When a prosthetic hand meets an object, one planetary stage must change from turning as a block to reducing 4.75:1. Your ring gear does this: it turns freely with the stage one way of working, and is wedged in the housing by rollers in the other, for either sense of torque.

From the common axis: sun of 12 teeth; three planets of 16 teeth, module 0.4, 20°, shift +0.25, centres at 5.8 mm; hardened housing race of 25.2 mm bore. Six rollers, 2 mm across and 2 mm long, work in three pairs 120° apart, each pair spread by a spring 1.6 mm thick. A cage's claws stand at 23° to 36.5° on both sides of each pair's middle, from 11.3 to 12.1 mm radius. They must free the rollers before they drive the ring.

Axial room 2.2 mm. Torque on the ring up to 190 mN m. Greased; friction may fall to 0.07. 1,000 a year.

A 4.75:1 stage with a 12-tooth sun needs 45 ring teeth. The outside carries three pockets, each with two flat ramps, between three lugs.

The ramps are ground to 10.49 to 10.50 mm from the axis, and I ask the housing's designer to keep the race within 25.19 to 25.20 mm. They then meet at 7.3° to 7.9°, so the rollers hold from a friction of tan 3.95° = 0.069 at worst. Seated, they stand 14.3° to 14.9° either side of the pocket's middle. Three rollers share 190 mN m at 12.6 mm radius: 5 N each, which the wedge turns into 78 N at most. Contact pressure is then about 1,250 MPa, so I use 16MnCr5, case-hardened, with ground ramps.

Ramps at 8° would have nothing in hand at your lowest friction of 0.07: a ramp ground 0.01 mm low, or a race 0.02 mm wide, would make the angle 8.4° and ask for 0.073. Ramps at 7° would hold, but the rollers must also come free: at 8° they let go under full grip up to a friction of 0.11, at 7° only up to 0.11 × 0.061/0.070 = 0.096, which greased steel can pass. Hence the close limits on ramps and race: at their smallest angle, 7.3°, the rollers still let go up to 0.11 × 0.064/0.070 = 0.10. The model has the ramps at the middle of their limits, 10.495 mm.

The lugs start 43° from the pocket's middle. A claw meets its roller after 3.2° to 3.7° and the lug after 6.5°, leaving at least 2.8° to free the roller. The lugs reach 24.9 mm diameter, 0.15 mm clear of the race.

Between ramp and tooth gap 0.9 mm of steel remains. The ring is 2 mm thick, milled on the end of a bar, parted off and broached.

CAD program (FreeCAD, mm):

```python
"""Shift ring."""

from math import acos, cos, hypot, pi, radians, sin, tan

import FreeCAD as App
import Part
from FreeCAD import Vector

PRESSURE_ANGLE, MODULE, BACKLASH, RING_ADDENDUM = radians(20), 0.4, 0.03, 0.75
SHIFT_RING = (45, 0.25)
CAGE_D = 24.9
LOCK_W = 2
RAMP = 10.495  # from the axis, limits 10.49 to 10.50; in a race of 25.19 to 25.20 the rollers wedge at 7.3 to 7.9 degrees
RAMP_AT = 7  # angle from the pocket's middle to the line on which a ramp stands square
CAM_R = 10.7
LUG_AT = 43
CAM_FILLET = 0.8
RAMP_ANGLES = [120 * k + side * RAMP_AT for k in range(3) for side in (-1, 1)]

ORIGIN, Z = Vector(0, 0, 0), Vector(0, 0, 1)


def tooth_ring(teeth, flank, root=None):
    """A toothed outline. flank: three points (radius, half angle) from foot to tip; root: the radius in the middle of a gap."""
    def at(r, angle):
        return Vector(r * cos(angle), r * sin(angle), 0)

    (foot, wide), (tip, narrow), half = flank[0], flank[-1], pi / teeth
    edges = []
    for mid in (2 * half * k for k in range(teeth)):
        for points in (
            [at(r, mid - angle) for r, angle in flank],
            [at(tip, mid - narrow), at(tip, mid), at(tip, mid + narrow)],
            [at(r, mid + angle) for r, angle in reversed(flank)],
            [at(foot, mid + wide), at(root or foot, mid + half), at(foot, mid + 2 * half - wide)],
        ):
            edges.append(Part.Arc(*points).toShape())
    return Part.Face(Part.Wire(edges))


def gear_outline(gear, backlash=BACKLASH, addendum=1, dedendum=1.25):
    """An involute spur gear with a tooth on +X."""
    teeth, shift = gear
    pitch = MODULE * teeth / 2
    base, root, tip = pitch * cos(PRESSURE_ANGLE), pitch + MODULE * (shift - dedendum), pitch + MODULE * (shift + addendum)

    def half_angle(r):
        roll = acos(min(base / r, 1))
        return (pi / 2 + 2 * shift * tan(PRESSURE_ANGLE) - backlash / MODULE) / teeth + tan(PRESSURE_ANGLE) - PRESSURE_ANGLE - tan(roll) + roll

    foot = root + 0.2 * MODULE * (dedendum > 1)  # rounds the floor of an external gear's gaps; no effect on this ring
    return tooth_ring(teeth, [(r, half_angle(r)) for r in (foot, (foot + tip) / 2, tip)], root)


def ring_opening(gear):
    """The opening of an internal gear with a tooth on +X."""
    return gear_outline(gear, -BACKLASH, 1.2, RING_ADDENDUM).rotated(ORIGIN, Z, 180 / gear[0])


def cam_body():
    """Three pockets between three lugs, each with a ramp for either sense of turning."""
    lug = Part.makeCylinder(CAGE_D / 2, LOCK_W, ORIGIN, Z, 120 - 2 * LUG_AT)
    lugs = [lug.rotated(ORIGIN, Z, LUG_AT + 120 * k) for k in range(3)]
    cam = Part.makeCylinder(CAM_R, LOCK_W).multiFuse(lugs).removeSplitter()
    corners = [
        e for e in cam.Edges
        if abs(hypot(e.CenterOfMass.x, e.CenterOfMass.y) - CAM_R) < 0.01 and abs(e.CenterOfMass.y) > 0.01
    ]
    cam = cam.makeFillet(CAM_FILLET, corners)
    ramp = Part.makeBox(2, 5, LOCK_W, Vector(RAMP, -2.5, 0))
    for angle in RAMP_ANGLES:
        cam = cam.cut(ramp.rotated(ORIGIN, Z, angle))
    return cam


opening = ring_opening(SHIFT_RING).translated(Vector(0, 0, -LOCK_W)).extrude(Vector(0, 0, 2 * LOCK_W))
ring = cam_body().cut(opening)

result = ring
Part.show(result)
```
